A cabinet door of 1.5 mm steel, 998 high, hangs on three hinges that also stop it when open. Someone may lean on its free edge: take 150 N at 448 from the pins, or 67 N m, so 22.4 N m at each hinge. The bare skin would fold beside the hinges. Design the member inside the door that spreads this moment over its height.

Measure inboard from the hinge axis, and depth from the skin's inner face. Each hinge has a steel stirrup on the skin, whose flat back faces inboard at 19. The backs are 39 long and 7 deep, centred at the door's mid-height and 420 above and below it.

You have 995 between the door's end flanges, 60 inboard of the stirrups, and 20 of depth before the shut door meets the cabinet. The board hangs indoors. We build 1,000 a year.

If the skin beside one stirrup took its 22.4 N m alone, the stress would be 22,400 / (39 x 1.5² / 6), about 1,500 MPa. Spread evenly over 954 mm of skin, the whole 67 N m gives about 190 MPa. The door's DC01 may yield from 140 MPa, so such a lean can leave a slight set, but to fold the skin takes 140 x 954 x 1.5² / 4, or 75 N m, and the door's end flanges add to that. The stiffener therefore runs nearly the full height, 57 past the centres of the outer hinges.

It is a channel 25 wide and 14 deep in 2 mm DC01, laser cut and bent. Its legs stand on the skin and are stitch welded to it, which makes a closed box. That resists twisting far better than an open strip, and twisting is how the moment travels from the hinges along the door.

The outer leg lies against the stirrups' backs and is welded to them. At 14 deep, its flat part takes their full 7, and 6 of the available depth stays free. It is powder coated together with the door.

The model, in build123d:

```python
"""Door stiffener.

The origin is on the skin's inner face at the door's mid-height, 31.5 inboard of the hinge axis.
x points inboard, y runs along the height, and z is the depth from the skin.
"""

from build123d import *

SHEET, BEND = 1.5, 1.5  # thickness and inside radius of the door's sheet
CHANNEL_THICK, CHANNEL_BEND = 2, 1.6  # thickness and inside radius of the stiffener
STIFFENER_WIDTH = 25
STIFFENER_DEPTH = 14
STIFFENER_LENGTH = 954


def bent(points, thick=SHEET, radius=BEND):
    """Section of a bent strip: one face runs through points, and the metal lies to its left."""
    face = [Vector(p) for p in points]
    ways = [(b - a).normalized() for a, b in zip(face, face[1:])]
    lefts = [Vector(-w.Y, w.X) for w in (ways[0], *ways, ways[-1])]
    back = [p + (a + b) * (thick / (1 + a.dot(b))) for p, a, b in zip(face, lefts, lefts[1:])]
    with BuildSketch() as section:
        Polygon(*face, *reversed(back), align=None)
        for k in range(1, len(face) - 1):
            inner, outer = (back[k], face[k]) if ways[k - 1].cross(ways[k]).Z > 0 else (face[k], back[k])
            fillet(section.vertices().sort_by_distance(inner)[0], radius)
            fillet(section.vertices().sort_by_distance(outer)[0], radius + thick)
    return section.sketch


def channel(width, depth):
    """Section of a channel that stands on its legs."""
    return bent([(width / 2, 0), (width / 2, depth), (-width / 2, depth), (-width / 2, 0)], CHANNEL_THICK, CHANNEL_BEND)


with BuildPart() as stiffener:
    extrude(Plane.XZ * channel(STIFFENER_WIDTH, STIFFENER_DEPTH), amount=STIFFENER_LENGTH / 2, both=True)

result = stiffener.part
```
